- Joins one of a robot's two uprights to its flat chassis plate, 5 mm thick.
- The upright leans back 6 degrees. Its lower end, 100 x 32 mm, is square to its length, with its middle 17 mm above the plate.
- In that end are four M6 threads, 18 and 35 mm either side of the middle and 25 mm from the upright's inner face.
- Room across: from the edge of the wheel opening, level with the inner face, to the skirt 38 mm further out.
- Load: 260 N down, and 26 N m fore and aft when somebody pushes the head until the robot tips.
- Floor water can reach it.
- Left and right together: 6,000 a year.

The lean has to be taken up somewhere, and a casting does it without an angled saw cut on the upright. The foot is a hollow A380 shoe whose top is tilted 6 degrees, on a flange 34 mm wide that fits between wheel opening and skirt.

The M6 screws can only come from below, so the shoe is open underneath. Their heads bear on a 5 mm roof, inside walls of about 4 mm with draft for the core. The upright's threads lie 5 mm off the foot's centre line. With two rows of holes, 5 mm to each side, one casting serves left and right.

Two M8 threads in bosses 14 mm high, 124 mm apart, hold the foot to the chassis. The 26 N m pull there with 26 / 0.124 = 210 N. Two cast pips, 5 mm across, drop into holes in the plate and place the foot before it is bolted.

The part in CadQuery (millimetres):

```python
"""Upright foot. z = 0 is the ground under the robot, and the chassis plate's top lies at FLOOR_Z, 35 mm up.
x = 0 is the foot's own middle; +y is forward."""

from math import radians, tan
import cadquery as cq

SIDES = (-1, 1)  # left, right
CLEARANCE = {3: 3.4, 4: 4.5, 5: 5.5, 6: 6.6, 8: 9}  # ISO 273, medium
DRAFT = 2
CHASSIS_Z, CHASSIS_T = 30, 5
FLOOR_Z = CHASSIS_Z + CHASSIS_T
LEAN = 6
FRAME = cq.Plane(cq.Location((0, 0, 0), (1, 0, 0), LEAN))
UPRIGHT_X = 220
UPRIGHT_FROM = 52
PORT_X = 25
PORT_YS = (-35, -18, 18, 35)
FOOT_X, FOOT_Y, FOOT_W, FOOT_L, FOOT_T, FOOT_BOSS = 240, -5, 34, 100, 5, 14
FOOT_BOLTS = [(0, FOOT_Y + s * 62) for s in SIDES]
FOOT_PIPS = [(s * 12.5, FOOT_Y + s * 58) for s in SIDES]
PORT_OFFSET = UPRIGHT_X + PORT_X - FOOT_X


def pegs(points, start, end, diameter, flare=DRAFT):
    """Drafted round pegs at points, of that diameter at height start and flaring toward height end."""
    height = abs(end - start)
    cone = cq.Solid.makeCone(
        diameter / 2,
        diameter / 2 + height * tan(radians(flare)),
        height,
        cq.Vector(0, 0, 0),
        cq.Vector(0, 0, end - start),
    )
    return (
        cq.Workplane("XY", origin=(0, 0, start))
        .pushPoints(points)
        .eachpoint(lambda loc: cone.moved(loc))
    )


def tapered_box(width, length, radius, start, end, flare, at=(0, 0)):
    """A box with round corners, of that size at height start and flaring toward height end."""
    profile = cq.Sketch().rect(width, length).vertices().fillet(radius)
    return (
        cq.Workplane("XY", origin=(*at, start))
        .placeSketch(profile)
        .extrude(end - start, taper=-flare)
    )


def below(height):
    """The space under a plane square to the leaning upright."""
    return cq.Workplane(FRAME).box(300, 300, height, centered=(True, True, False))


def foot_pocket():
    return (
        tapered_box(FOOT_W - 9, FOOT_L - 8, 4, FLOOR_Z, 70, -3, (0, FOOT_Y))
        .intersect(below(UPRIGHT_FROM - FOOT_T))
        .faces(">Z")
        .edges()
        .fillet(1.5)
    )


def foot_casting():
    """A hollow shoe whose top is square to the leaning upright."""
    return (
        tapered_box(FOOT_W - 1, FOOT_L, 7, FLOOR_Z, 70, -DRAFT, (0, FOOT_Y))
        .intersect(below(UPRIGHT_FROM))
        .union(tapered_box(FOOT_W, FOOT_L + 44, 9, FLOOR_Z, FLOOR_Z + 4, -1.2, (0, FOOT_Y)))
        .union(pegs(FOOT_BOLTS, FLOOR_Z + FOOT_BOSS, FLOOR_Z, 16))
        .union(pegs(FOOT_PIPS, FLOOR_Z, FLOOR_Z - 3, 5, -3))  # dowel pips
        .cut(foot_pocket())
    )


def foot_holes():
    """Two rows of holes, so that one foot serves both sides."""
    return (
        cq.Workplane(FRAME)
        .workplane(offset=UPRIGHT_FROM)
        .pushPoints([(s * PORT_OFFSET, y) for s in SIDES for y in PORT_YS])
        .circle(CLEARANCE[6] / 2)
        .extrude(FOOT_T + 1, both=True)
    )


bolt_holes = cq.Workplane("XY").pushPoints(FOOT_BOLTS).circle(4).extrude(2 * FLOOR_Z)

result = foot_casting().cut(bolt_holes).cut(foot_holes())
```
